In a spring-applied motor brake, this moving plate presses on a friction ring of 70 to 85 mm diameter, and a coil draws it back 0.2 mm, or 0.4 mm when worn. Six springs push on its rear with 495 N in all, at 47.5 mm radius, from 15° on in steps of 60°. The electromagnet behind it has pole faces from 27 to 52 mm and from 85 to 105 mm in diameter, and must pull about 500 N. Three fixed 8 mm posts at 47.5 mm radius, at 0°, 120° and 240°, have to guide it and take its share of the torque, 7.7 N m. Screws with 7 mm heads pass it at 60°, 180° and 300° on that radius. A 25 mm shaft runs through the middle. Yearly number: 10,000.

The plate closes the magnet's circuit, so it is soft S235 and covers both poles: 105 mm outside, 27 mm inside. A pull of 500 N takes about 1.1 mWb across it. At the inner pole's edge, 5 mm of thickness carries that at 1.1 mWb / (2π × 26 × 5 mm²) = 1.35 T.

Six equal notches, 8.2 mm wide, are open to the rim. Three ride on the posts with 0.1 mm on each side, and three let the screws and their driver through. Each post takes 7.7 / 0.0475 / 3 = 54 N. The springs land on solid metal between the notches.

It is one flat outline, so it is blanked. Both faces are then ground, because a stroke of 0.2 mm leaves no room for a bent plate. The notches' mouths are rounded by 1.5 mm.

The model, in CadQuery:

```python
"""Brake armature. Three notches ride on the spacers; three let the driver reach the magnet's screws."""

from math import cos, hypot, radians, sin
import cadquery as cq

BRAKE_D = 105
BRAKE_BORE = 27
ARMATURE_T = 5
BRAKE_SCREW_R = 47.5
SPACER_ANGLES = (0, 120, 240)
YOKE_SCREW_ANGLES = (60, 180, 300)
NOTCH_W = 8.2


def polar(r, angle):
    return r * cos(radians(angle)), r * sin(radians(angle))


def on_circle(edge, radius):
    center = edge.Center()
    return abs(hypot(center.x, center.y) - radius) < 0.001


def notch(angle):
    return (
        cq.Workplane("XY")
        .center(*polar(BRAKE_SCREW_R + 4.8, angle))
        .slot2D(10 + NOTCH_W, NOTCH_W, angle)
        .extrude(ARMATURE_T)
    )


armature = cq.Workplane("XY").circle(BRAKE_D / 2).extrude(ARMATURE_T)
for angle in SPACER_ANGLES + YOKE_SCREW_ANGLES:
    armature = armature.cut(notch(angle))

armature = (
    armature.edges("|Z")
    .filter(lambda e: on_circle(e, BRAKE_D / 2))
    .fillet(1.5)
)
armature = armature.cut(cq.Workplane("XY").circle(BRAKE_BORE / 2).extrude(ARMATURE_T))

result = armature
```
